When a prosthetic finger is driven open against an obstacle, the back of its plastic tube tries to leave the steel bracket behind it, and this small piece stops that with about 87 N. It sits in a cross slot 1.08 mm wide that cuts both the tube and the bracket's half sleeve of 5.7 mm radius round the motor; measured from the axis of the 10 mm motor, the slot's floor is 4.6 mm up, and the tube's skin is an arch of 7.1 mm radius with its crest 6.7 mm up. It goes in from outside, is glued to the tube with silicone and stays in view, and 2,500 are used a year.

The key must lock sleeve and tube in one slot and vanish into the tube's outline. A flat piece of 1 mm sheet does both, and laser cutting makes it without a tool. Stainless 304 needs no coating where it shows.

It is 9 mm wide. At the slot's floor the half sleeve is only 6.7 mm wide, so the key reaches about 1.1 mm beyond it on each side, into the tube. The 87 N shear it at those two places, each 1.2 mm high: 87 / 2.4 = 36 MPa.

The top is an arc of 7.1 mm radius that ends just under the skin. The motor rises above the slot's floor, so the lower edge has an arc of 5.15 mm radius that clears it by 0.15 mm. At the crown 1.5 mm of steel remain.

The model, in CadQuery:

```python
"""Motor key. A cotter through the tube and the bracket's half sleeve: it ties the back of the tube to the bracket.

y = 0 is the slot's floor, 4.6 mm above the motor's axis, and z runs along the tube.
TUBE_Z (the motor's axis), KEY_Z (the slot's floor) and DOME_TOP (the knuckle's crest) are heights above the finger's knuckle axis.
"""

import cadquery as cq

TUBE_Z = 14
MOTOR_D = 10
DOME_TOP = 20.9
KEY_T = 1
KEY_Z = 18.6
KEY_R = 7.1
KEY_CENTRE = DOME_TOP - 0.25 - KEY_R - KEY_Z

key = (
    cq.Workplane("XY")
    .center(0, KEY_CENTRE)
    .circle(KEY_R)
    .extrude(KEY_T)
    .intersect(cq.Workplane("XY").box(9, 5, KEY_T, centered=(True, False, False)))
    .cut(
        cq.Workplane("XY")
        .center(0, TUBE_Z - KEY_Z)
        .circle(MOTOR_D / 2 + 0.15)
        .extrude(KEY_T)
    )
)

result = key
```
